A reactor's water-cooled lid needs a hot, removable ceiling over the wafers. Depths count down from the lid's flat rim, radii from the injector's axis. Inside radius 274 mm the lid is hollow, by 1.5 mm at the injector.
- Process side: at 7 mm, 22 mm above the wafers
- Support: six pads of 3 mm at radius 276.5 mm, tops at 3.5 mm, on a ring with a lip of 548 mm bore and a wall of 558 mm bore
- Injector: 100 mm in diameter
- Purge gas enters above the ceiling at radius 266 mm and must flow inward
- A pyrometer looks through at x −36, y −168 mm
- A 4 mm pin at x 0, y 266 mm reaches down to 4 mm
- The lid tilts to 75°
- Up to 1,200 °C; hydrogen, ammonia, chlorine
- Under 10 kg, lifted by hand
- 40 a year

The ceiling is one graphite plate, turned and then coated with 0.08 mm of silicon carbide against the process gases. At 556 mm across and 6 mm thick it has 1.38 litres and weighs 1.38 × 1.8 = 2.5 kg, easy to lift out.

- Edge: a step 5 mm wide and 3.5 mm high rests on the pads, so the process side lies at the required 7 mm, inside the ring's lip. The plate has 1 mm all round in the ring.
- Purge: the coated plate leaves 0.8 mm or more under the lid. A land 4 mm wide along the rim rises 0.7 mm higher and, once coated, leaves only about 0.14 mm. Most of the gas therefore flows inward and leaves round the injector, where the 101 mm bore leaves about 0.4 mm a side, and through the sight hole.
- Sight: a 4 mm hole serves the pyrometer. An 8 mm blind hole over the pin keeps it in line, with play for heat and assembly. Being blind, it lets no purge gas through to the wafers.

CAD program (FreeCAD, mm):

```python
"""Ceiling. z counts up: the lid's flat rim lies at z = 237, the process side at z = 230."""

import FreeCAD as App
import Part
from FreeCAD import Vector

PIN_L = 8
COAT_ROOM = 0.2  # a fit's room for each piece that grows by 0.08 a side of SiC
CEILING_R, CEILING_Z, CEILING_T, CEILING_GAP = 278, 230, 6, 1
CEILING_LAND, CEILING_REBATE, CEILING_BORE = 4, (5, 3.5), 101
SIGHT_AT = (-36, -168)
SIGHT_D = 4
INDEX_PIN_AT, INDEX_HOLE_D = (0, 266), 8  # it keeps the ceiling's sight hole under the pyrometer


def about(middle, width):
    return middle - width / 2, middle + width / 2


CEILING_SEAT = CEILING_Z + CEILING_T + CEILING_GAP
CEILING_RIM_Z = CEILING_Z + CEILING_REBATE[1]


def disc(d, zs, at=(0, 0), bore=0):
    base = Vector(at[0], at[1], zs[0])
    height = zs[1] - zs[0]
    shape = Part.makeCylinder(d / 2, height, base)
    if bore:
        shape = shape.cut(Part.makeCylinder(bore / 2, height, base))
    return shape


ceiling = disc(2 * CEILING_R, (CEILING_Z, CEILING_Z + CEILING_T), bore=CEILING_BORE)
ceiling = ceiling.fuse(disc(2 * CEILING_R, (CEILING_Z, CEILING_SEAT - COAT_ROOM - 0.1), bore=2 * (CEILING_R - CEILING_LAND)))  # this land closes the gas gap
ceiling = ceiling.removeSplitter()
ceiling = ceiling.cut(disc(2 * CEILING_R, (CEILING_Z, CEILING_RIM_Z), bore=2 * (CEILING_R - CEILING_REBATE[0])))
ceiling = ceiling.cut(disc(SIGHT_D, (CEILING_Z, CEILING_Z + CEILING_T), SIGHT_AT))
ceiling = ceiling.cut(disc(INDEX_HOLE_D, about(CEILING_SEAT, PIN_L + 1), INDEX_PIN_AT))

result = ceiling.removeSplitter()
Part.show(result)
```
